On top of a pool robot's lift-out filter sits a cover that is also its handle: the owner's fingers pull there with about 40 N, against magnets and wet debris. It joins a bracket with four screw seats. With the datum midway between the rear two, these are at (±76, 0, 0) and (±55, 75, -24), with y forward and z up. The joint slopes from z -2 at the rear, y -53, to -17 at y 30, drops to -32 at y 44 and runs level from there. Behind it the robot's shell follows along a plane that leans back by 15 degrees, with a narrow seam, because the pump draws on every gap. It carries two coloured strips, 11 x 121 mm along the crest and 152 x 5 mm across the front. Air must escape as the robot sinks. It faces the sun all summer; 20,000 a year.

ASA keeps its colour and toughness in the sun. The cover is one moulded dome with a 2.5 mm skin, whose roof and flanks meet in a crease that stiffens it.

The grip is a recess 102 mm wide in the rear edge. From there a pocket 82 mm wide and about 20 mm high runs some 21 mm forward under the roof, enough for four fingertips. The pull is thus taken by the roof itself, with no separate handle to break. One slide forms the pocket, and a second one at the front forms the front strip's groove and peg holes, which lie across the mould's draw.

Four bosses reach down to the bracket's seats. The fingers pull about 20 mm behind the rear pair, which so carries 40 x 94.5 / 75 = 50 N, or 25 N a screw, while the front pair is pressed onto its seats with 10 N. A 3.5 mm thread-forming screw some 10 mm deep in ASA holds several hundred newtons. The rear edge keeps 0.3 mm from the shell's seam.

The strips lie in grooves 1 mm deep, each with three holes for pegs. A 4 mm hole near the top of the pocket lets the air out of the dome.

CAD program (FreeCAD, mm):

```python
"""Lid. The brief's datum, midway between the rear screw seats, lies at (0, 10, 232) here; the axes point the same way."""

import math
import FreeCAD as App
import Part
from FreeCAD import Vector

UP = Vector(0, 0, 1)
RIGHT = Vector(1, 0, 0)
AFT = Vector(0, -1, 0)
SIDES = (1, -1)


def both(places):
    """Places on the right side, and their mirror images."""
    return [(side * x, *rest) for side in SIDES for x, *rest in places]


def plane(origin, x_dir, z_dir):
    """The placement of a plane, from its x direction and its normal."""
    return App.Placement(origin, App.Rotation(x_dir, z_dir.cross(x_dir), z_dir, "ZXY"))


THIN = 2.5
DRAFT = 0.6
BOSS = 7.4
PILOT = 2.7
PEG = 4.0
LID_SEAM = plane(Vector(0, -43, 231), RIGHT, Vector(0, 1, 0.26))    # joint of body and lid
LID_GAP = 0.3
BROW_Z = 200
BROW = [(-90, 239), (40, 215), (54, BROW_Z), (220, BROW_Z)]     # joint of lid and filter bracket, (y, z)
VENT_D = 4
LID_SCREWS = both([(76, 10, 232), (55, 85, 208)])
GRIP_X, GRIP_Y = 51, -20
GRIP_FLOOR = plane(Vector(0, GRIP_Y, 245), RIGHT, Vector(0, -0.026, 1))
POCKET_X, POCKET_END, POCKET_TOP, POCKET_FALL = 41, 1, 264.6, 4.5       # the fingers reach forward under the roof
LID_VENT_Z = 263
FIN_W, FIN_FROM, FIN_TO, FIN_PEGS = 11, -13, 108, (14, 45, 78)
BROW_STRIP_X, BROW_STRIP_Z, BROW_PEGS = 76, (203, 208), (-50, 0, 50)
FLANK = {  # lid: rings of (x, y) from the nose to the seam, at each height
    186: [(0, 141), (45, 141), (92, 128), (124, 90), (135, 36), (128, -20), (127, -80)],
    212: [(0, 138), (43, 138), (85, 122), (113, 84), (124, 32), (116, -20), (114, -80)],
    238: [(0, 133), (38, 133), (74, 116), (98, 78), (111, 25), (103, -20), (101, -80)],
    262: [(0, 127), (32, 127), (60, 108), (76, 70), (83, 20), (86, -20), (88, -80)],
    285: [(0, 121), (24, 121), (44, 100), (53, 62), (57, 15), (68, -20), (74, -80)],
}
ROOF_X = (0, 7, 12, 24, 52, 85, 140)
ROOF = {  # lid: heights over ROOF_X at each y
    -90: (259, 259, 259, 259, 258, 254, 246),
    -50: (267, 267, 267, 267, 266, 262, 254),
    -20: (270, 270, 269, 268, 268, 267, 262),
    12: (272, 272, 267, 265, 264, 265, 262),
    50: (263, 263, 258, 256, 254, 254, 250),
    85: (248, 248, 244, 242, 239, 236, 228),
    115: (230, 230, 228, 227, 225, 221, 212),
    140: (211, 211, 211, 210, 208, 204, 194),
    165: (184, 184, 184, 183, 181, 177, 168),
}


def lean(length, draft=DRAFT):
    return abs(length) * math.tan(math.radians(draft))


def beyond(on, by=0.0):
    """All that lies on the far side of a plane."""
    return Part.makeBox(900, 900, 450, Vector(-450, -450, by)).transformed(on.toMatrix())


def rod(at, way, d, length):
    return Part.makeCylinder(d / 2, length, Vector(*at), way)


def post(at, way, d, length, draft=DRAFT):
    """A drafted boss or core: d across at its free end, growing toward its root."""
    return Part.makeCone(d / 2, d / 2 + lean(length, draft), length, Vector(*at), way)


def pilot_hole(at, way, d, depth):
    """A drafted core pin for a thread-forming screw."""
    return Part.makeCone(d / 2 + 0.06, d / 2 + 0.06 - lean(depth), depth, Vector(*at), way)


def rect(x0, x1, y0, y1):
    return [(x0, y0), (x1, y0), (x1, y1), (x0, y1)]


def contour(points, r=0.0, grow=0.0, z=0.0):
    """A closed outline with corners of radius r (or a point's own, as its third number), moved outward by grow."""
    p = [Vector(x, y, z) for x, y, *_ in points]
    hand = math.copysign(1, sum(a.x * b.y - b.x * a.y for a, b in zip(p, p[1:] + p[:1])))
    corners = []
    for a, b, c, given in zip(p[-1:] + p, p, p[1:] + p[:1], points):
        u, v = (b - a).normalize(), (c - b).normalize()
        corner = b + Vector(u.y + v.y, -u.x - v.x, 0) * (hand * grow / (1 + u.dot(v)))
        radius = given[2] if len(given) > 2 else r
        turn = u.cross(v).z
        back = radius and (radius + grow * math.copysign(1, turn * hand)) * abs(turn) / (1 + u.dot(v))
        middle = corner + (v - u) * (back / (2 + 2 * math.sqrt((1 + u.dot(v)) / 2)))
        corners.append((corner - u * back, middle, corner + v * back, back))
    edges = []
    for (start, middle, end, back), following in zip(corners, corners[1:] + corners[:1]):
        if back:
            edges.append(Part.Arc(start, middle, end).toShape())
        edges.append(Part.LineSegment(end, following[0]).toShape())
    return Part.Wire(edges)


def prism(points, z0, z1, draft=0.0, r=0.0, grow=0.0, on=App.Placement()):
    """An outline at z0, extruded to z1; it narrows by its draft on the way."""
    first = contour(points, r, grow, z0)
    if draft:
        solid = Part.makeLoft([first, contour(points, r, grow - lean(z1 - z0, draft), z1)], True, True)
    else:
        solid = Part.Face(first).extrude(Vector(0, 0, z1 - z0))
    return solid.transformed(on.toMatrix())


# outlines in (y, z) along x, and in (x, z) along -y
ALONG_X = plane(Vector(0, 0, 0), Vector(0, 1, 0), RIGHT)
ALONG_Y = plane(Vector(0, 0, 0), RIGHT, AFT)


def smooth(points, t):
    """The point at t on the cubic B-spline that these points control; it starts and ends on them."""
    k = min(max(int(t), 0), len(points) - 2)
    f, b, c = t - k, points[k], points[k + 1]
    a = points[k - 1] if k else [2 * p - q for p, q in zip(b, c)]
    d = points[k + 2] if k + 2 < len(points) else [2 * q - p for p, q in zip(b, c)]
    return [(p * (1 - f) ** 3 + q * (3 * f ** 3 - 6 * f * f + 4) + r * (3 * f * (1 + f - f * f) + 1) + s * f ** 3) / 6 for p, q, r, s in zip(a, b, c, d)]


def whole(half):
    """A row of the right half, completed by its mirror image."""
    return [(-x, y, z) for x, y, z in half[:0:-1]] + list(half)


def sheet(net, inset, steps):
    """Rows of points on the surface of a net, moved inward by inset."""
    spread = lambda n: [k / steps for k in range(steps * (n - 1) + 1)]
    rails = [[[smooth(row, v + dv) for row in net] for dv in (0, 0.01, -0.01)] for v in spread(len(net[0]))]
    between = lambda p, q: Vector(*(a - b for a, b in zip(p, q)))
    return [[Vector(*smooth(a, u)) + between(smooth(a, u + 0.01), smooth(a, u - 0.01)).cross(between(smooth(b, u), smooth(c, u))).normalize() * inset
             for a, b, c in rails] for u in spread(len(net))]


def vault(rows, inset):
    """The solid under a net of half rows."""
    top = Part.BSplineSurface()
    top.approximate(Points=sheet([whole(row) for row in rows], inset, 3), DegMin=3, DegMax=3, Continuity=2, Tolerance=0.02, ParamType="ChordLength")
    return top.toShape().extrude(Vector(0, 0, -400))


def tower(rings, inset):
    """A solid lofted upward through half rings, closed at the rear."""
    sections = sheet([whole([(x, y, z) for x, y in ring]) for z, ring in rings.items()], -inset, 3)
    for k, z in ((0, min(rings) - inset), (-1, max(rings))):
        sections[k] = [Vector(p.x, p.y, z) for p in sections[k]]
    wires = []
    for s in sections:
        curve = Part.BSplineCurve()
        curve.interpolate(Points=s, Parameters=[float(k) for k in range(len(s))])
        wires.append(Part.Wire([curve.toShape(), Part.LineSegment(s[-1], s[0]).toShape()]))
    return Part.makeLoft(wires, True, False, False, 8)


def roof(inset=0.0):
    return vault([[(x, y, z) for x, z in zip(ROOF_X, heights)] for y, heights in ROOF.items()], inset)


def flank(inset=0.0):
    return tower(FLANK, inset)


def over_brow(by=0.0):
    """All that lies over the joint of lid and bracket, lowered by this much."""
    return prism([*BROW, (220, 330), (-90, 330)], -200, 200, grow=by, on=ALONG_X)


def lid_body(inset=0.0):
    """The lid as a solid: flanks and roof meet in a crease, and the grip is sunk into its rear edge."""
    dome = flank(inset).common(roof(inset))
    return dome.cut(prism([(-GRIP_X, -70), (GRIP_X, -70), (GRIP_X, 0, 9), (-GRIP_X, 0, 9)], -inset, 45, -3, grow=inset, on=GRIP_FLOOR))


def finger_pocket():
    """The room for four fingertips under the roof, in front of the grip; it widens toward its mouth."""
    back = GRIP_Y - 2

    def outline(y):
        x, z = POCKET_X - lean(y - back, 1), POCKET_TOP - (y - GRIP_Y) * math.tan(math.radians(POCKET_FALL))
        return contour([(-x, 230), (x, 230), (x, z, 4), (13, z + 0.4, 20), (0, z + 3, 8), (-13, z + 0.4, 20), (-x, z, 4)], z=-y)
    pocket = Part.makeLoft([outline(back), outline(POCKET_END)], True, True)
    return pocket.transformed(ALONG_Y.toMatrix()).common(beyond(GRIP_FLOOR))


def lid_vent():
    return post((0, POCKET_END + THIN + 1, LID_VENT_Z), AFT, VENT_D, THIN + 2)


def pocket_walls(thick):
    return prism([(-POCKET_X, -5), (POCKET_X, -5), (POCKET_X, POCKET_END - GRIP_Y, 1), (-POCKET_X, POCKET_END - GRIP_Y, 1)], -thick, 45, -2, grow=thick - 0.3, on=GRIP_FLOOR)


def crest(y):
    """The height of the lid's crest."""
    line = [(y_, (2 * z[0] + z[1]) / 3) for y_, z in ROOF.items()]
    return min((smooth(line, k / 100) for k in range(100 * len(line) - 99)), key=lambda p: abs(p[0] - y))[1]


def fin_strip(low, high, grow=0.0):
    """The band along the lid's crest, between two heights over it."""
    stations = [FIN_FROM - grow + (FIN_TO - FIN_FROM + 2 * grow) * k / 8 for k in range(9)]
    under, over = ([Vector(0, y, crest(y) + dz) for y in stations] for dz in (low, high))
    lower, upper = Part.BSplineCurve(), Part.BSplineCurve()
    lower.interpolate(under)
    upper.interpolate(over)
    band = Part.Face(Part.Wire([
        lower.toShape(),
        Part.LineSegment(under[-1], over[-1]).toShape(),
        upper.toShape(),
        Part.LineSegment(over[0], under[0]).toShape(),
    ]))
    reach = Vector(FIN_W / 2 + grow, 0, 0)
    return band.extrude(reach).fuse(band.extrude(-reach)).removeSplitter()


def brow_band(grow=0.0):
    low, high = BROW_STRIP_Z
    return prism(rect(-BROW_STRIP_X, BROW_STRIP_X, low, high), -160, -90, r=2, grow=grow, on=ALONG_Y)


room = lid_body(THIN)
room = room.cut([pocket_walls(THIN), *(post(at, UP, BOSS, 50) for at in LID_SCREWS)])

lid = lid_body()
lid = lid.common(over_brow().common(beyond(LID_SEAM, LID_GAP)))
lid = lid.cut(room)
lid = lid.cut([fin_strip(-1, 6, 0.2), brow_band(0.2).cut(flank(1)), finger_pocket(), lid_vent()])
lid = lid.cut([*(pilot_hole(at, UP, PILOT, 28) for at in LID_SCREWS),
               *(rod((0, y, crest(y) - 8), UP, PEG, 12) for y in FIN_PEGS),
               *(rod((x, 145, sum(BROW_STRIP_Z) / 2), AFT, 2.6, 25) for x in BROW_PEGS)])

result = lid.removeSplitter()
Part.show(result)
```
